An underwater robot stays upright because its lift sits high. This float fills the top of one side module; a robot has two, which makes 10 a year.

Datum: the middle of the float's underside, y along the module.
- It rests on another float and lies between two walls 80 mm apart.
- A flat cover presses on it from above, 22 mm up.
- Two M4 screws pass down through it at y ±132.
- The outer wall's ends slope inward, from y ±175 at the bottom to ±155 at 22 mm. The float must stay inside that line, with room for a 3 mm cover plate bonded on each sloping end.
- It must displace at least 0.45 litres.
- Depth is 10 m, in sea water, for repeated dives. It must not soak up water.

Lift is volume, so the float fills the space it is given. I use closed-cell PVC foam, which takes up no water and is sawn to shape without tools of its own.

The block is 79 mm wide, with 0.5 mm to each wall so that it drops in, and 22 mm high to meet the cover. Its underside is 333 mm long. The ends are mitred at 48 degrees, close to the outer wall's own slope, and leave the top 293 mm long. With a 3 mm plate bonded on, each end reaches about 151 mm at the top, inside the 155 mm line.

The volume is (333 + 293)/2 x 22 x 79 mm = 0.54 litres, over the 0.45 asked for. Two 4.5 mm holes let the cover's screws through. They need no sleeves, as the foam only has to be held down, and the cover spreads the load.

The model, in CadQuery:

```python
"""Upper float."""

import math
import cadquery as cq

BOTH = (-1, 1)
CLEAR = {2.2: 2.6, 3: 3.4, 4: 4.5, 6: 6.6}
PLATE = 8
HALF_W, HALF_L = 200, 175
SHOULDER = 253
WALL_X = 104
INNER_X, OUTER_X, END_Y = WALL_X + PLATE, HALF_W - PLATE, HALF_L - PLATE
ROOM = OUTER_X - INNER_X
COVER_Z = 275
SLOPE = 48
FLOAT_GAP = 0.5
COVER_SCREW_Y = 132
SLOPE_FOOT = END_Y - FLOAT_GAP
SLOPE_HEAD = SLOPE_FOOT - (COVER_Z - SHOULDER) / math.tan(math.radians(SLOPE))

COVER_HOLES = [(0, e * COVER_SCREW_Y) for e in BOTH]

foam = (
    cq.Workplane("YZ")
    .polyline([
        (-SLOPE_FOOT, 0),
        (SLOPE_FOOT, 0),
        (SLOPE_HEAD, COVER_Z - SHOULDER),
        (-SLOPE_HEAD, COVER_Z - SHOULDER),
    ])
    .close()
    .extrude(ROOM / 2 - FLOAT_GAP, both=True)
)
holes = (
    cq.Workplane("XY")
    .pushPoints(COVER_HOLES)
    .circle(CLEAR[4] / 2)
    .extrude(COVER_Z - SHOULDER)
)

result = foam.cut(holes)
```
